A robot's chest leans sideways on a hinge. This part links the hinge's drive to the chest. Datum: hinge axis along x, at mid-width; the chest lies toward -z.

- Between the sides sits the drive's ring, 84 mm across, from x -37.5 to 37.5. It turns ±40°.
- The drive's hub, 52 mm across, ends at x -43.5. It has six M5 threads on a 38 mm circle and a 4 mm dowel at z -19.
- The chest's foot lies at z -55: M5 threads at x ±28, y ±28; 4 mm dowels at x 0, y ±28.
- A separate cheek with the far bearing bears on a face at x 41.5. It needs M4 threads at y -22, 0 and 22 and 4 mm dowels at y ±11, all at z -50.5.
- Loads: 255 N of weight, 66 N m about x, 124 N m about y.
- Yearly need: 100.

With the far cheek a separate piece, mine is an L: a base and one driven cheek. It can slide onto the hub sideways, and the bearing closes the joint afterwards. I mill it from one 7075 block, with the hub's pilot and the far cheek's face cut in the same set-up, so that both ends of the hinge line up.

The cheek is 7.5 mm thick and starts at x -41.5, 4 mm from the ring. A recess 2 mm deep centres the hub, which leaves 5.5 mm for the countersunk M5 heads. Its top is rounded at 37 mm.

The base is 80 mm wide and 9 mm thick, with its inner face at z -46, 4 mm clear of the ring. The chest's screws go in from that side, so their heads are sunk flush. The M4 threads for the far cheek enter the middle of the 9 mm edge and leave 2.5 mm of metal on each side.

The model, in CadQuery:

```python
"""Chest fork."""

import math
import cadquery as cq

PLAY = 0.05
PRESS = 0.02
LEAD_IN = 0.5  # chamfer at a seat's mouth
PITCH = {4: 0.7}
CLEAR = {5: 5.5}
SUNK_HEAD = 2.24  # ISO 10642 head diameter, in thread diameters

WAIST_PILOT = 2  # how deep the hub sits in the link
WAIST_HUB = 52
WAIST_OUTS = (6, 5, 38)  # count, thread, circle
WAIST_DOWEL = 4
FORK_BASE, FORK_BASE_T, FORK_CHEEK, FORK_CHEEK_T = 46, 9, 41.5, 7.5  # axis to base; middle to cheek
CHEST_FORK_HALF = 40
CHEST_FORK_TOP = 37
IDLER_SCREWS = [(y, -FORK_BASE - FORK_BASE_T / 2) for y in (-22, 0, 22)]
IDLER_DOWELS = [(y, -FORK_BASE - FORK_BASE_T / 2) for y in (-11, 11)]
CORE_FEET = [(x, y) for x in (-28, 28) for y in (-28, 28)]
CORE_DOWELS = [(0, y) for y in (-28, 28)]


def fork(half, top):
    """Base and driven cheek of a fork about the x axis; the idler cheek is screwed to the base's end."""
    foot, outside = -FORK_BASE - FORK_BASE_T, -FORK_CHEEK - FORK_CHEEK_T
    corner = -FORK_BASE + 6
    # where the cheek's straight flank touches its round top
    angle = math.atan2(-corner, -half) - math.asin(top / math.hypot(half, corner)) - math.pi / 2
    u, v = top * math.cos(angle), top * math.sin(angle)

    inner_face = cq.Workplane("YZ", origin=(-FORK_CHEEK, 0, 0))
    recess_floor = cq.Workplane("YZ", origin=(-FORK_CHEEK - WAIST_PILOT, 0, 0))
    outer_face = cq.Workplane(cq.Plane(origin=(outside, 0, 0), xDir=(0, 1, 0), normal=(-1, 0, 0)))
    base_end = cq.Workplane("YZ", origin=(FORK_CHEEK, 0, 0))

    # cheek, with the pilot recess for the drive's hub
    cheek = (
        cq.Workplane("YZ", origin=(outside, 0, 0))
        .moveTo(-half, foot)
        .lineTo(half, foot)
        .lineTo(half, corner)
        .lineTo(u, v)
        .threePointArc((0, top), (-u, v))
        .lineTo(-half, corner)
        .close()
        .extrude(FORK_CHEEK_T)
        .copyWorkplane(inner_face)
        .pushPoints([(0, 0)])
        .hole(WAIST_HUB + PLAY, WAIST_PILOT)
        .faces(">X")
        .edges(cq.selectors.RadiusNthSelector(0))
        .chamfer(LEAD_IN)
    )
    base = cq.Workplane("XY", origin=(0, 0, foot + FORK_BASE_T / 2)).box(2 * FORK_CHEEK, 2 * half, FORK_BASE_T)

    count, m, circle = WAIST_OUTS
    grip = FORK_CHEEK_T - WAIST_PILOT  # the wall under the heads
    dowel, idler_dowel = WAIST_DOWEL + PRESS, 4 - PRESS
    return (
        cheek.union(base)
        # dowel and screws of the drive's output
        .copyWorkplane(recess_floor)
        .pushPoints([(0, -circle / 2)])
        .cskHole(dowel, dowel + 2 * LEAD_IN, 90, grip)
        .copyWorkplane(outer_face)
        .polarArray(circle / 2, 0, 360, count)
        .cskHole(CLEAR[m], SUNK_HEAD * m, 90, grip)
        # blind threads, with the core hole drilled on past the tap
        .copyWorkplane(base_end)
        .pushPoints(IDLER_SCREWS)
        .cboreHole(4 - PITCH[4], 4, 10, 10 + 2 * PITCH[4])
        .copyWorkplane(base_end)
        .pushPoints(IDLER_DOWELS)
        .cskHole(idler_dowel, idler_dowel + 2 * LEAD_IN, 90, 7)
    )


base_top = cq.Workplane("XY", origin=(0, 0, -FORK_BASE))
chest = (
    fork(CHEST_FORK_HALF, CHEST_FORK_TOP)
    .copyWorkplane(base_top)
    .pushPoints(CORE_FEET)
    .cskHole(CLEAR[5], SUNK_HEAD * 5, 90, FORK_BASE_T)
    .copyWorkplane(base_top)
    .pushPoints(CORE_DOWELS)
    .hole(4 + PRESS, FORK_BASE_T)
)

result = chest
```
